This conductor ties eight like screw terminals into one 80 A pole in a dry indoor distribution board. Take heights from the terminal seats it lies on, and depths from the devices' face.

The screws stand at 17.5 mm pitch, 9 mm behind the face. They are M5 or M6 and leave 2 mm free when slackened. The terminals take forks 11 to 12 mm wide that reach 14 to 16 mm in. Between poles we need the equal of 16 mm² of copper, and a fused 15 kA fault may pass.

An insulating cover drops over the part that links the poles. Its pocket, open below, is centred 1.8 mm outside the face, 1.7 mm wide and 135.1 mm long, with its floor at 13.5 mm. Seven catches, 2.5 mm wide, hook under the link midway between screws, their tops at 2.6 mm. We need 60,000 a year.

The cover's pocket is narrow and tall, so the link stands on edge and the forks bend off its foot. Strip of 1.5 mm leaves 0.5 mm under a slackened screw; from 2.8 to 13.5 mm high it gives 10.7 x 1.5 = 16.05 mm².

At this volume I stamp it in one piece from half-hard copper ETP in a progressive die, with one bend of 1.2 mm inside radius. The 5.5 mm gaps between the 12 mm forks run 0.1 mm past the bend, so the link stays flat. They also give each catch a straight edge to hook under, with 0.2 mm of room.

The slots are 6.5 mm wide, which on M5 screws forgives 0.2 mm of pitch error a pole, but on M6 only 0.07. Their round bottoms stop 5.7 mm behind the face, 0.3 mm clear of an M6 shank. Tips of 1 mm radius lead the prongs in. At 134.5 mm long, the comb leaves the cover 0.6 mm of end play.

CAD program (FreeCAD, mm):

```python
"""Comb. Y counts from the middle of the spine, the upright link; the devices' face is at Y = -1.8."""

import math

import FreeCAD as App
import Part
from FreeCAD import Vector

POLES = 8
PITCH = 17.5
STRIP = 1.5
FORK_WIDTH = 12
FORK_REACH = 16.5  # from the middle of the spine to the tips
SLOT_WIDTH = 6.5
SLOT_DEPTH = 9
TIP_RADIUS = 1
BEND_RADIUS = 1.2  # inside
SPINE_TOP = 13.5
SPINE_HEIGHT = 10.7  # gives 16 mm2 for 80 A
SPINE_CORNER = 0.75
SPINE_FOOT = SPINE_TOP - SPINE_HEIGHT
COMB_LENGTH = (POLES - 1) * PITCH + FORK_WIDTH
GAP_WIDTH = PITCH - FORK_WIDTH

middle = STRIP / 2
tol = 1e-3

# Level forks, a right-angle bend and the upright spine
x0 = -COMB_LENGTH / 2
bend_y = -middle - BEND_RADIUS
bend_z = STRIP + BEND_RADIUS
outer = BEND_RADIUS + STRIP
diagonal = math.sqrt(0.5)

p1 = Vector(x0, -FORK_REACH, 0)
p2 = Vector(x0, bend_y, 0)
p3 = Vector(x0, middle, bend_z)
p4 = Vector(x0, middle, SPINE_TOP)
p5 = Vector(x0, -middle, SPINE_TOP)
p6 = Vector(x0, -middle, bend_z)
p7 = Vector(x0, bend_y, STRIP)
p8 = Vector(x0, -FORK_REACH, STRIP)
outer_mid = Vector(x0, bend_y + outer * diagonal, bend_z - outer * diagonal)
inner_mid = Vector(x0, bend_y + BEND_RADIUS * diagonal, bend_z - BEND_RADIUS * diagonal)

profile = Part.Wire([
    Part.LineSegment(p1, p2).toShape(),
    Part.Arc(p2, outer_mid, p3).toShape(),
    Part.LineSegment(p3, p4).toShape(),
    Part.LineSegment(p4, p5).toShape(),
    Part.LineSegment(p5, p6).toShape(),
    Part.Arc(p6, inner_mid, p7).toShape(),
    Part.LineSegment(p7, p8).toShape(),
    Part.LineSegment(p8, p1).toShape(),
])
comb = Part.Face(profile).extrude(Vector(COMB_LENGTH, 0, 0))

# Gaps between the forks
gap = Part.makeBox(GAP_WIDTH, 2 * FORK_REACH, 2 * SPINE_FOOT,
                   Vector(-GAP_WIDTH / 2, -FORK_REACH, -SPINE_FOOT))
gap = gap.makeFillet(SPINE_CORNER, [e for e in gap.Edges if abs(e.CenterOfMass.y) < tol])
comb = comb.cut([gap.translated(Vector((i - (POLES - 2) / 2) * PITCH, 0, 0))
                 for i in range(POLES - 1)])

# Slots for the terminal screws
slot_end = -FORK_REACH + SLOT_DEPTH
s1 = Vector(-SLOT_WIDTH / 2, -FORK_REACH, 0)
s2 = Vector(-SLOT_WIDTH / 2, slot_end - SLOT_WIDTH / 2, 0)
s3 = Vector(SLOT_WIDTH / 2, slot_end - SLOT_WIDTH / 2, 0)
s4 = Vector(SLOT_WIDTH / 2, -FORK_REACH, 0)
outline = Part.Wire([
    Part.LineSegment(s1, s2).toShape(),
    Part.Arc(s2, Vector(0, slot_end, 0), s3).toShape(),
    Part.LineSegment(s3, s4).toShape(),
    Part.LineSegment(s4, s1).toShape(),
])
slot = Part.Face(outline).extrude(Vector(0, 0, STRIP))
comb = comb.cut([slot.translated(Vector((i - (POLES - 1) / 2) * PITCH, 0, 0))
                 for i in range(POLES)])

# Round tips lead the prongs past the screws; the edges that tumbling breaks are drawn sharp
tips = [e for e in comb.Edges
        if abs(e.CenterOfMass.y + FORK_REACH) < tol and abs(e.CenterOfMass.z - middle) < tol]
comb = comb.makeFillet(TIP_RADIUS, tips)
corners = [e for e in comb.Edges
           if abs(abs(e.CenterOfMass.x) - COMB_LENGTH / 2) < tol
           and abs(e.CenterOfMass.z - SPINE_TOP) < tol]
comb = comb.makeFillet(SPINE_CORNER, corners)

result = comb
Part.show(result)
```
